Stray fields from a motor's winding can disturb the magnetic angle sensor at its rear. A lid over the sensor board must screen it and clamp it down. Heights are from the board's outer face.

- Board: 57 mm across, with three holes for M3 screws on a 24.5 mm radius, at 60°, 180° and 300°. The screws pass on into a body below.
- Parts on the board: inside a 42 mm circle, less than 6 mm high
- Connector: 14 x 4.5 mm and 6 mm high, its short side along 0°, centred 11 mm from the axis. Its plug goes in with the lid fitted and stands 8.5 mm high.
- Room: a 60 mm bore; wires cross 15 mm above the board, and the screw heads must stay below them.
- Dry, under a cover; 2,000 a year

Screening needs magnetic material, so the lid is steel. A free-cutting grade turned from bar gives a closed cup in one short cycle, and zinc keeps rust off the board.

The cup is as wide as the board, 57 mm, with a chamber 42 mm across and 6 mm deep over the parts. That leaves a rim 7.5 mm wide, which presses the board flat all round. The three screws go through this rim with their heads on solid metal, so tightening them doesn't bend the 2 mm top.

The lid is 8 mm high. With 3 mm screw heads it reaches 11 mm, which stays clear of the wires.

A milled window of 9 x 20 mm opens over the connector, with about 2 mm to spare along its sides and 3 mm at its ends. It is the one opening in the roof over the sensor, and it lets the plug be pulled without disturbing the board.

CAD program (CadQuery, mm):

```python
"""Encoder lid. Steel, to screen the sensor from stray fields."""

import math
import cadquery as cq

LEAD_IN = 1  # the lid's outer top edge is chamfered by half of this
CLEARANCE = {3: 3.4, 4: 4.5, 5: 5.5, 6: 6.6, 10: 11}
ENCODER_CHAMBER_D = 42
PCB_D = 57
ENCODER_SCREW_R, ENCODER_SCREWS = 24.5, (60, 180, 300)
ENCODER_LID_H, ENCODER_LID_T = 8, 2
HEADER_AT = 11
WINDOW_L, WINDOW_W, WINDOW_R = 20, 9, 3.5


def polar(r, degrees):
    return r * math.cos(math.radians(degrees)), r * math.sin(math.radians(degrees))


chamber = cq.Workplane("XY").circle(ENCODER_CHAMBER_D / 2).extrude(ENCODER_LID_H - ENCODER_LID_T)

window = (
    cq.Workplane("XY", origin=(HEADER_AT, 0, ENCODER_LID_H - ENCODER_LID_T))
    .rect(WINDOW_W, WINDOW_L)
    .extrude(ENCODER_LID_T)
    .edges("|Z")
    .fillet(WINDOW_R)
)

screw_holes = (
    cq.Workplane("XY")
    .pushPoints([polar(ENCODER_SCREW_R, a) for a in ENCODER_SCREWS])
    .circle(CLEARANCE[3] / 2)
    .extrude(ENCODER_LID_H)
)

result = (
    cq.Workplane("XY")
    .circle(PCB_D / 2)
    .extrude(ENCODER_LID_H)
    .faces(">Z")
    .edges()
    .chamfer(LEAD_IN / 2)
    .cut(chamber)
    .cut(window)
    .cut(screw_holes)
)
```
